Two soft lithium packs, each 184 x 68 x 40 mm with 5 mm corners and 1.1 kg, lie on a drone's 2 mm aluminium deck under straps, and one of these parts keeps each end of a pack from sliding. Packs vary and swell, so they need 4 mm of room at each end, filled by a foam strip 56 x 8 mm and 5.5 thick, and 2 mm at each side. From the pack's centre, the hatch through which packs are lifted ends 113 mm lengthwise and 40 mm outward, and the flight controller begins 42 mm inward. A crooked landing pushes a pack with 54 N lengthwise and half of that sideways; the workshop needs 120 a year.

A low corner-to-corner bracket is enough, because the straps hold the pack down and only sliding is left. I print it in ASA, standing on its foot, so no support is needed.

The pocket is 72 mm wide, the pack plus 2 at each side, with the pack's own 5 mm corners. Its walls are 10 mm high, which gives the 8 mm foam strip a full backing and leaves most of the pack free to grip. The side lips are 2.4 thick and reach 9 mm out from the end wall, the last 5 of them beside the pack. That makes it 76.8 wide overall.

The end wall is 6.5 mm thick, because it takes two tapping screws from under the deck. Their 1.8 mm pilot holes keep 2.35 mm of plastic on each side. A 0.6 chamfer takes the sharp edge off the top. It runs only round the top, and the sideways push of 27 N presses the pack's soft skin on the upright inner edges at the ends of the lips. Left square, these could cut the skin, so both are rounded to a 1 mm radius over their full height.

The part in OpenSCAD (millimetres):

```openscad
// Battery cradle. Takes one end of a pack, which lies toward -x; the straps hold it down.
//
// x = 0 is the end wall's inner face, 96 mm from the pack's centre; y = 0 is the pack's middle line, and z = 0 the deck's top.

$fn = 96;
eps = 0.01;

PILOT_HOLE = 1.8;
PACK_SIZE = [184, 68, 40];
PACK_R = 5;
CRADLE_WALL = 2.4;
CRADLE_LIP = 9;
CRADLE_BACK = 6.5;
CRADLE_H = 10;
CRADLE_SCREW = 10;
CRADLE_PLAY = [4, 2];
SIDES = [-1, 1];

LIP_R = 1;  // the lips' inner edges, which the pack's soft skin meets
CHAMFER = 0.6;

CRADLE_HOLES = [for (j = SIDES) [CRADLE_BACK / 2, j * CRADLE_SCREW]];

inside = PACK_SIZE[1] + 2 * CRADLE_PLAY[1];

module drill(d, depth) {
    translate([0, 0, -depth - eps])
        cylinder(d = d, h = depth + 2 * eps);
}

// A quarter turn about c, from angle a; dir = -1 runs clockwise.
function arc(c, r, a, dir = 1) =
    let (steps = $fn / 4)
    [for (i = [0 : steps]) c + r * [cos(a + dir * 90 * i / steps), sin(a + dir * 90 * i / steps)]];

// The cradle's outline, counterclockwise, drawn in by inset all round.
function outline(inset = 0) =
    let (
        outer_r = PACK_R + CRADLE_WALL,
        x = -CRADLE_LIP + inset,
        y = inside / 2 + CRADLE_WALL - inset,
        outer_x = CRADLE_BACK - outer_r,
        corner_y = inside / 2 - PACK_R,
        lip_x = -CRADLE_LIP + LIP_R,
        lip_y = inside / 2 + LIP_R
    )
    concat(
        [[x, -y]],
        arc([outer_x, -corner_y], outer_r - inset, -90),
        arc([outer_x, corner_y], outer_r - inset, 0),
        [[x, y]],
        arc([lip_x, lip_y], LIP_R - inset, 180),
        arc([-PACK_R, corner_y], PACK_R + inset, 90, -1),
        arc([-PACK_R, -corner_y], PACK_R + inset, 0, -1),
        arc([lip_x, -lip_y], LIP_R - inset, 90)
    );

// The outline raised to h, with its top edges chamfered by c.
module chamfered_body(h, c) {
    base = outline();
    top = outline(c);
    n = len(base);
    polyhedron(
        points = concat(
            [for (p = base) [p[0], p[1], 0]],
            [for (p = base) [p[0], p[1], h - c]],
            [for (p = top) [p[0], p[1], h]]
        ),
        faces = concat(
            [[for (i = [0 : n - 1]) i]],
            [for (k = [0, n], i = [0 : n - 1])
                let (j = (i + 1) % n)
                [k + i, k + n + i, k + n + j, k + j]],
            [[for (i = [n - 1 : -1 : 0]) 2 * n + i]]
        ),
        convexity = 4
    );
}

module cradle() {
    difference() {
        chamfered_body(CRADLE_H, CHAMFER);
        for (p = CRADLE_HOLES)
            translate([p[0], p[1], CRADLE_H])
                drill(PILOT_HOLE, CRADLE_H);
    }
}

cradle();
```
